Round plates, 70 mm across, 10 to 18 mm thick and up to 10 N in weight, are held upright by vacuum while a diamond wheel grinds their whole front face flat within 0.002 mm. The holder mounts on a flat chuck face with a central 8 mm vacuum bore and three M4 threads on a 47 mm circle; the plate's back must lie 15 mm in front of that face, and the chuck's fixture holes begin at radius 47. The wheel presses with 220 N and drags sideways with 1,100 W / 25.8 m/s = 43 N, the vacuum is 0.08 N/mm², coolant and grit are everywhere, a plate must not fall out if the vacuum fails, and the yearly need is 20.

Vacuum alone is a weak grip: bore and grooves open about 700 mm², so 700 x 0.08 = 56 N. It only has to hold the plate against its seat. The wheel's drag goes into the rim of a nest.

The nest is 70.2 mm wide and 8 mm deep. The thinnest plate still stands 2 mm proud, so the wheel clears the rim. With 0.2 mm of play over that depth, a loose plate can tilt by less than 2 degrees before it jams, so it can't tip out.

Two ring grooves, 2 mm wide and 1 mm deep at radii 14 and 31, spread the vacuum; a cross slot joins them to the 8 mm bore.

Three countersunk M4 screws lie 0.3 mm below the floor. An O-ring groove in the back runs outside them, so they can't leak. Flush is too high in a lapped seat: a head that stands 0.01 mm proud already lifts the plate. So the countersinks are 9.6 mm across, where flush heads would need 9.0. The 88 mm foot stays inside the chuck's fixture holes.

It is turned from C45, and the seat is lapped because the plate copies its errors. No turning tool leaves a sharp corner between floor and rim: a radius of 0.4 mm there would lift a sharp-edged plate off its seat and let the vacuum leak, and the lap can't reach into it. So a groove 1 mm wide and 0.5 mm deep runs round the floor at the foot of the rim. It keeps the radius below the seat, and the lap runs off into it. An undercut in the rim alone would stop the lap just where it stops the plate, whose edge would then lie on whatever the lap had missed. The groove leaves the rim its whole 2.9 mm wall, and the seat a land 2.1 mm wide outside the outer vacuum groove.

CAD program (build123d, mm):

```python
"""Work holder. The vacuum holds the work on the floor of its nest, whose rim takes the wheel's drag; it is so deep that work which has lost its vacuum cocks in it and can't tip out. z runs from the nest's mouth, at 0, back to the chuck's face, at 23."""

from math import ceil, cos, radians, sin, tan
from build123d import *

X = Vector(1, 0, 0)
Z = Vector(0, 0, 1)
ADD = Mode.ADD
CUT = Mode.SUBTRACT
CLEAR = {3: 3.4, 4: 4.5, 5: 5.5, 6: 6.6, 8: 9, 10: 11, 12: 13.5}  # clearance holes
HOLDER_T, HOLDER_FLANGE = 23, 5  # height over all, and the foot's thickness
HOLDER_CIRCLE, CHUCK_RING, NEST_D, NEST_DEPTH, VACUUM_GROOVES = 47, 56, 70.2, 8, (14, 31)  # the holder for work of 70
SCREW_SINK, RIM_GROOVE = 0.3, (1, 0.5)  # the screws' heads below the floor; width and depth of the groove at the rim's foot


def facing(point, way):
    """The plane at point that looks along way; its y is up unless way is upright."""
    way = Vector(way).normalized()
    return Plane(Vector(point), X if abs(way.Z) > 0.999 else Z.cross(way), way)


def polar(r, angle):
    return r * cos(radians(angle)), r * sin(radians(angle))


def ring_of(circle, count, start=0):
    return [polar(circle / 2, start + 360 * k / count) for k in range(count)]


def closed(arcs):
    """The wire through (start, middle, end) arcs, or single points, with straight lines between."""
    edges = []
    for arc, following in zip(arcs, arcs[1:] + arcs[:1]):
        if len(arc) == 3:
            edges.append(Edge.make_three_point_arc(*arc))
        if (arc[-1] - following[0]).length > 1e-6:
            edges.append(Edge.make_line(arc[-1], following[0]))
    return Wire(edges)


def corner(before, point, after, r):
    if not r:
        return (point,)
    a, b = (before - point).normalized(), (after - point).normalized()
    half = radians(a.get_angle(b)) / 2
    return point + a * (r / tan(half)), point + (a + b).normalized() * (r / sin(half) - r), point + b * (r / tan(half))


def outline(corners):
    """A face from corners (u, v) or (u, v, radius)."""
    points = [Vector(*c[:2]) for c in corners]
    return Face(closed([corner(points[k - 1], points[k], points[(k + 1) % len(points)], sum(c[2:])) for k, c in enumerate(corners)]))


def rect(u, v, r=0):
    return outline([(u[0], v[0], r), (u[1], v[0], r), (u[1], v[1], r), (u[0], v[1], r)])


def disc(d, u=0, v=0):
    return Face(Wire.make_circle(d / 2, Plane((u, v, 0))))


def both(size):
    return -size, size


def prism(faces, axis, span, mode=ADD):
    """Extrudes along X (u, v = y, z), Y (x, z) or Z (x, y) over span."""
    plane = Plane.YZ if axis.X else Plane.XZ if axis.Y else Plane.XY
    faces = faces if isinstance(faces, list) else [faces]
    extrude([Pos(axis * span[0]) * (plane * f) for f in faces], span[1] - span[0], dir=axis, mode=mode)


def block(x, y, z, mode=ADD, r=0):
    prism(rect(x, y, r), Z, z, mode)


def boss(d, points, way, length, mode=ADD):
    points = points if isinstance(points, list) else [points]
    extrude([facing(p, way) * disc(d) for p in points], length, dir=way, mode=mode)


def holes(d, points, way, depth):
    boss(d, points, way, depth, CUT)


def sunk_holes(d, points, way, depth, sink=0):
    """Clearance holes for ISO 10642 screws, whose heads lie sink below the face."""
    holes(CLEAR[d], points, way, depth)
    add([Solid.make_cone(1.12 * d + sink, d / 2, 0.62 * d + sink, facing(p, way)) for p in points], mode=CUT)


def lathe(profile, mode=ADD, place=Location()):
    """Revolves corners (r, z) or (r, z, radius) about the z of place."""
    revolve(place * (Plane.XZ * outline(profile)), Axis(place), mode=mode)


def stepped(start, steps, edge, side):
    """Corners (r, z) along diameters outside (side 1) or inside (-1), with their edges broken; a thread has a lead, and a relief at its shoulder."""
    lands = []
    for k, (d, end, *pitch) in enumerate(steps):
        walls = [0 <= j < len(steps) and side * (steps[j][0] - d) > -0.1 for j in (k - 1, k + 1)]
        if pitch and any(walls):
            width, root = max(ceil(4 * pitch[0]) / 2, 1.5), d - 1.6 * pitch[0] if side > 0 else d + 0.6
            parts = [(root, start, start + width, 0), (d, start + width, end, pitch[0])] if walls[0] else [(d, start, end - width, pitch[0]), (root, end - width, end, 0)]
        else:
            parts = [(d, start, end, sum(pitch))]
        lands, start = lands + parts, end
    corners = []
    for k, (d, low, high, pitch) in enumerate(lands):
        for j, z, way in ((k - 1, low, 1), (k + 1, high, -1)):
            free = not 0 <= j < len(lands)
            drop = d if free else side * (d - lands[j][0]) / 2
            size = 0.75 * pitch if pitch and side > 0 and drop > pitch else edge if free else min(edge, 0.5) * (drop > 0.9 and not pitch)
            corners += [(d / 2 - side * size, z), (d / 2, z + way * size)][::way] if size else [(d / 2, z)]
    return corners


def turned(start, *steps, bore=0, edge=0.5, place=Location()):
    """Diameters along z: from start, each step is (diameter, where it ends); edge is the chamfer at both ends."""
    end = steps[-1][1]
    inside = stepped(start, [(bore, end)], min(edge, 0.5), -1) if bore else [(0, start), (0, end)]
    lathe(stepped(start, steps, edge, 1) + inside[::-1], place=place)


def bored(start, *steps, edge=0.5, place=Location()):
    """A stepped bore right through, along z, with lead-ins."""
    lathe([(0, start), *stepped(start, steps, edge, -1), (0, steps[-1][1])], CUT, place)


def ring_groove(bore, z, way):
    """A groove in the face at z for an O-ring of 2 section."""
    lathe([(bore / 2, z), (bore / 2 + 2.8, z), (bore / 2 + 2.8, z + 1.5 * way), (bore / 2, z + 1.5 * way)], CUT)


grooves = NEST_DEPTH, NEST_DEPTH + 1
with BuildPart() as p:
    turned(0, (76, HOLDER_T - HOLDER_FLANGE), (88, HOLDER_T))
    bored(0, (NEST_D, NEST_DEPTH), (8, HOLDER_T))
    prism([(disc(2 * r + 2) - disc(2 * r - 2)).face() for r in VACUUM_GROOVES], Z, grooves, CUT)
    block(both(1), both(VACUUM_GROOVES[1]), grooves, CUT)
    prism((disc(NEST_D) - disc(NEST_D - 2 * RIM_GROOVE[0])).face(), Z, (NEST_DEPTH, NEST_DEPTH + RIM_GROOVE[1]), CUT)  # the lap runs off the seat into it
    sunk_holes(4, [(x, y, NEST_DEPTH) for x, y in ring_of(HOLDER_CIRCLE, 3)], Z, HOLDER_T, SCREW_SINK)
    ring_groove(CHUCK_RING, HOLDER_T, -1)  # outside the screws' holes

result = p.part
```
